- Lets a framed quartz lid float on four studs in a door, and keeps the lid from falling out of its frame.
- Datum: the lid's axis; angles from the horizontal.
- The frame is a ring of 272 bore and 292 outside, held by M3 screws on radius 141 at 45°, 135°, 225° and 315°.
- The lid's 270 mm disc, with a thin PTFE ring over its edge, rests against the carrier.
- The barrel's 252 mm flange must pass through the carrier to reach the disc.
- Studs stand on radius 166 at the same four angles. Snap-in bushes slide on them; these need 11 mm holes in 2 mm sheet and have 16 mm collars.
- Loads: a spring of 6 N at each stud. If the door is pulled under vacuum, it pushes on the bushes at two studs with 62 N each.
- Works beside an open, clean chamber. 100 a year.

All neighbours lie on one plane, so a flat laser-cut plate is enough. The bushes set its thickness at 2 mm.

The opening is 260. The 252 flange passes with 4 mm all round, and 5 mm of the disc's edge is still caught. The outside follows the frame at 292, with four arms 24 wide that reach out to radius 178 round the bushes. The arms leave the space between the studs free.

A pull on the door bends two arms. From stud to frame screw is 25 mm, and beside the 3.4 mm screw hole at least 20.6 mm of width remains: 62 × 25/(20.6 × 2²/6) = 113 MPa. Stainless 304 carries that. It also needs no coat, so nothing can flake into the chamber where the bushes snap in. The bush holes are drilled to size after cutting.

CAD program (CadQuery, mm):

```python
"""Lid carrier."""

from math import cos, radians, sin
import cadquery as cq

FRAME_T = 2
M3_CLEAR = 3.4
FLANGE_D = 252
RING_D = 292
RING_SCREW_R = 141
STUD_R = 166
BUSH_D = 11


def polar(r, angle):
    return r * cos(radians(angle)), r * sin(radians(angle))


DIAGONALS = (45, 135, 225, 315)
LID_STUDS = [polar(STUD_R, a) for a in DIAGONALS]
RING_SCREWS = [polar(RING_SCREW_R, a) for a in DIAGONALS]


carrier = cq.Workplane("XY").circle(RING_D / 2).extrude(-FRAME_T)
for angle in DIAGONALS[:2]:
    carrier = carrier.union(
        cq.Workplane("XY").slot2D(2 * STUD_R + 24, 24, angle).extrude(-FRAME_T)
    )

result = (
    carrier
    .cut(cq.Workplane("XY").circle(FLANGE_D / 2 + 4).extrude(-FRAME_T))
    .pushPoints(LID_STUDS)
    .hole(BUSH_D)
    .pushPoints(RING_SCREWS)
    .hole(M3_CLEAR)
)
```
